A servomotor's shaft carries everything that turns, at 3,000 rpm, and 3,000 are made a year. Along x, rearward from the gear unit's face, it takes a keyed pinion (bore 14, −31.5 to −12.5), an oil flinger (17, −11 to −7.5), a 20 mm lip seal (−4 to 3), bearings 25 × 15 from 16 and 20 × 12 from 188, the former with a 0.3 mm shim behind it, a rotor core with 5 mm tongues (28, 73 to 153) between 4 mm balancing plates, a keyed brake hub (17, 206.5 to 219.5) and a keyed resolver rotor (12, 274 to 300) that an end screw clamps. At x = −22 the gear mesh applies 21.5 N m, reversing, with 1,430 N across and 700 N along at 16.3 mm radius.

C45 bar is turned, its keyways milled and its seats ground between centres. The seal's track is induction-hardened against the lip.

The thickest step, 31 mm, stands between front bearing and core. From there the diameters fall both ways, so every piece slides over the smaller seats to its own. Circlip grooves hold pinion, front bearing and hub.

The highest nominal stress is in the relief behind the pinion, 13.6 mm across. Bending there is at most (1,430 × 9.5 + 700 × 16.3) / 248 mm³ = 101 MPa, with 43 MPa of torsion. As the load reverses, the relief has a 0.5 mm root radius and a 15° run-out, and the keyway ends 1 mm before it.

A groove 1.3 mm deep along the core seat takes the tongues and is open to the rear. The shaft ends 1 mm inside the resolver rotor, so that the end screw clamps the rotor. Both ends have M5 centre holes.

The part in build123d (millimetres):

```python
"""Shaft. Its axis is z, which is the brief's x, from the same origin."""

import math
from build123d import *

SLIP = 0.03
LEAD_IN = 0.5
BREAK = 0.3
SEAL_D = 20
FRONT_BEARING, FRONT_BEARING_AT = (25, 52, 15), 16  # 6205: bore, outside, width
SHIM = 0.3
FRONT_BEARING_END = FRONT_BEARING_AT + FRONT_BEARING[2]
HOUSING_AT = 42
HOUSING_L = 148
STACK_AT, SHEETS, SHEET_T = 73, 160, 0.5
STACK_L = SHEETS * SHEET_T
BALANCE_T = 4
CORE_SEAT, CORE_PRESS = 28, 0.05
TONGUE_GROOVE = 1.3
PINION_AT = -31.5
PINION_W = 19
FLINGER_AT = -11
FLINGER_L = 3.5
FLINGER_SEAT = 17
COLLAR_AT = HOUSING_AT + HOUSING_L
SHIELD_L = 18
REAR_BEARING = (20, 42, 12)
REAR_BEARING_AT = 188
BRAKE_SPIGOT_L = 3
BRAKE_AT = COLLAR_AT + SHIELD_L + BRAKE_SPIGOT_L
FRICTION_T = 2.8
PRESSURE_T = 5.7
AIR_GAP = 0.4
DISC_T = 3
LINING_T = 2
GLUE_LINE = 0.05
LINED_T = DISC_T + 2 * (GLUE_LINE + LINING_T)
HUB_AT = 206.5
HUB_L = 13
HUB_SEAT = 17
SLEEVE_L = LINED_T + PRESSURE_T + AIR_GAP  # from the brake's friction plate to its magnet
MAGNET_AT = BRAKE_AT + FRICTION_T + SLEEVE_L
BODY_L = 41
CAN_AT = MAGNET_AT + BODY_L
RESOLVER_AT = CAN_AT + 6
RESOLVER_L = 26
RESOLVER_SEAT = 12
TIP_AT, PINION_SEAT, COLLAR_SEAT = -34.5, 14, 31
PRESS, FLINGER_PRESS, BEARING_PRESS = 0.02, 0.04, 0.01  # of the keyed pinion and hub; of the flinger; of the inner rings, k5
KEY = 5
KEY_SUNK = 3
PINION_KEY_L = 16
HUB_KEY_L = 12
RESOLVER_KEY = 4
RESOLVER_KEY_SUNK = 2.5
RESOLVER_KEY_L = 8
CENTRE_THREAD, CENTRE_SINK, RELIEF_W, RELIEF_DEPTH = 13, 6.5, 1.5, 0.2  # M5 centre holes with a 60 degree cone
UNDERCUT_R, UNDERCUT_RAMP, KEY_LAND = 0.5, 15, 1  # root and run-out (degrees) of the relief behind the pinion; between a relief and a keyway
STEPS = [  # diameter and where it ends, from the pinion's end to the resolver's
    (PINION_SEAT + PRESS, PINION_AT + PINION_W),
    (FLINGER_SEAT + FLINGER_PRESS, FLINGER_AT + FLINGER_L),
    (SEAL_D, FRONT_BEARING_AT - 4),
    (FRONT_BEARING[0] + BEARING_PRESS, FRONT_BEARING_END + SHIM),
    (COLLAR_SEAT, STACK_AT - BALANCE_T),
    (CORE_SEAT + CORE_PRESS, STACK_AT + STACK_L + BALANCE_T + 1),
    (25, REAR_BEARING_AT),
    (REAR_BEARING[0] + BEARING_PRESS, HUB_AT),
    (HUB_SEAT + PRESS, HUB_AT + HUB_L + 4),
    (16, RESOLVER_AT),
    (RESOLVER_SEAT - SLIP, RESOLVER_AT + RESOLVER_L - 1),
]
SHAFT_END = STEPS[-1][1]
CLIPS = {  # DIN 471, by shaft diameter
    14: dict(groove=13.4, slot=1.1, t=1, lug=3.5, b=2.1, hole=1.7, wide=3.4, gap=3.3),
    17: dict(groove=16.2, slot=1.1, t=1, lug=3.8, b=2.3, hole=1.7, wide=3.4, gap=3.5),
    25: dict(groove=23.9, slot=1.3, t=1.2, lug=4.4, b=3, hole=2, wide=4, gap=4.2),
}
CLIP_GROOVES = {14: PINION_AT - CLIPS[14]["slot"], 25: FRONT_BEARING_AT - CLIPS[25]["t"], 17: HUB_AT + HUB_L}  # where each begins
KEYWAYS = [  # middle, length, width, shaft diameter, depth
    (PINION_AT + PINION_W - RELIEF_W - KEY_LAND - PINION_KEY_L / 2, PINION_KEY_L, KEY, PINION_SEAT, KEY_SUNK),
    (HUB_AT + HUB_L / 2, HUB_KEY_L, KEY, HUB_SEAT, KEY_SUNK),
    (RESOLVER_AT + RELIEF_W + KEY_LAND + RESOLVER_KEY_L / 2, RESOLVER_KEY_L, RESOLVER_KEY, RESOLVER_SEAT, RESOLVER_KEY_SUNK),
    (STACK_AT + STACK_L / 2 + 3, STACK_L + 12, KEY, CORE_SEAT, TONGUE_GROOVE),  # open to the rear
]


def slope(length, angle):
    return length * math.tan(math.radians(angle))


def section(*points, plane=Plane.XZ):
    """Half section (r, z) of a round piece; a third figure rounds that corner."""
    with BuildSketch(plane) as half:
        with BuildLine():
            Polyline(*[p[:2] for p in points], close=True)
        make_face()
        for r, z, radius in (p for p in points if len(p) == 3):
            fillet(half.vertices().sort_by_distance((r, z, 0))[0], radius)
    return half.sketch


def ring_section(inside, outside, start, end):
    return section((inside / 2, start), (outside / 2, start), (outside / 2, end), (inside / 2, end))


def shaft_step(k):
    """(r, z) along one step: a lead-in at its free end and a relief at its shoulder, which faces the collar."""
    (d, end), start = STEPS[k], STEPS[k - 1][1] if k else TIP_AT
    r, relief = d / 2, d / 2 - RELIEF_DEPTH
    if d == COLLAR_SEAT:
        return [(r - BREAK, start), (r, start + BREAK), (r, end)]
    if start == TIP_AT:
        return [(r - LEAD_IN, start), (r, start + LEAD_IN), (r, end - RELIEF_W), (relief, end - RELIEF_W + slope(RELIEF_DEPTH, 90 - UNDERCUT_RAMP)), (relief, end, UNDERCUT_R)]
    if end < STACK_AT:
        return [(r - LEAD_IN, start), (r, start + (3 * LEAD_IN if d == SEAL_D else LEAD_IN)), (r, end - RELIEF_W), (relief, end - RELIEF_W), (relief, end)]
    return [(relief, start), (relief, start + RELIEF_W), (r, start + RELIEF_W), (r, end - LEAD_IN), (r - LEAD_IN, end)]


with BuildPart() as shaft:
    revolve(section((0, TIP_AT), *[point for k in range(len(STEPS)) for point in shaft_step(k)], (0, SHAFT_END)), Axis.Z)
    for d, start in CLIP_GROOVES.items():
        revolve(ring_section(CLIPS[d]["groove"], d + 1, start, start + CLIPS[d]["slot"]), Axis.Z, mode=Mode.SUBTRACT)
    for middle, length, width, d, depth in KEYWAYS:
        with BuildSketch(Plane((0, d / 2 - depth, middle), x_dir=(0, 0, 1), z_dir=(0, 1, 0))):
            SlotOverall(length, width)
        extrude(amount=width, mode=Mode.SUBTRACT)
    with Locations(Pos(0, 0, SHAFT_END), Pos(0, 0, TIP_AT) * Rot(180, 0, 0)):
        CounterSinkHole(5 / 2, CENTRE_SINK / 2, CENTRE_THREAD, 60)  # M5

result = shaft.part
```
